Two driven wheels of a rail cart are linked by a cross shaft between flexible couplings, and this is its long middle piece. A turned stub closes each end: its spigot is 59.7 mm across and 80 long, and behind it a collar of 90 mm butts against this piece. The two collars' faces are 1,126 mm apart. It turns at 18 rpm and carries up to 1,600 N m when one wheel does all the braking. A cable tray passes 93 mm above its axis. The stubs are joined to it for good, with heat, and must end up in line. It is open to floor dirt; 20 are needed a year.

At 18 rpm balance doesn't matter, so cold-drawn tube sawn to 1,126 mm will do, with its bore put right at the ends where needed, and the stubs carry all the accurate seats.

The spigots ask for a 60 mm bore, which leaves 0.3 mm for lining the stubs up before welding. A wall of 8 mm makes the tube 76 across. That leaves a 7 mm step to the 90 mm collar for a fillet all round, and 55 mm below the tray.

Hot-rolled tube won't do: its wall may be 12.5% out, here 1 mm, which moves the bore by 2 mm. Cold-drawn tube keeps its bore within a few tenths. Try a spigot in each end, and where it won't enter, bore that end to 60 mm, 85 mm deep. A few tenths more play does no harm, as the stubs are lined up by their seats.

At 1,600 N m the shear is 1.6 million N mm / 52,700 mm³ = 30 MPa, and the tube twists by about 0.65 degrees. S355 has ample margin and welds well.

With both ends plugged, air heated by the second weld would blow out through the bead. One 4 mm hole through the wall, halfway along, vents it.

The model, in build123d:

```python
"""Floating shaft. It hangs between two gear couplings, so that the driven wheels needn't be in line; a vent lets the air out while it is welded."""

from build123d import *

X = Vector(1, 0, 0)
RAIL_X = 1070
BEARING_W = 33
HOUSING_A = 125  # a: outward along the axle from the rail's middle
RING_A = HOUSING_A + BEARING_W / 2
SPACER_L = 80
SPACER_END = RING_A + SPACER_L
HUB_SEAT_L = 200
COUPLING_L = 80
GASKET_T = 0.5
COUPLING_XS = (SPACER_END + COUPLING_L - RAIL_X, RAIL_X - SPACER_END - HUB_SEAT_L - COUPLING_L)  # where the flanges meet
STUB_COLLAR_L = 25
FLOATING_D, FLOATING_T, FLOATING_VENT, FLOATING_L = 76, 8, 4, COUPLING_XS[1] - COUPLING_XS[0] - 2 * (GASKET_T + COUPLING_L + STUB_COLLAR_L)


def on(origin, z_dir, x_dir=None):
    return Plane(origin=origin, x_dir=x_dir, z_dir=z_dir).location


def tube(d, wall, length):
    with BuildPart() as pipe:
        with BuildSketch():
            Circle(d / 2)
            Circle(d / 2 - wall, mode=Mode.SUBTRACT)
        extrude(amount=length / 2, both=True)
    return pipe.part


with BuildPart() as shaft:
    add(tube(FLOATING_D, FLOATING_T, FLOATING_L))
    with Locations(on(X * FLOATING_D / 2, X)):
        Hole(FLOATING_VENT / 2, 2 * FLOATING_T)

result = shaft.part
```
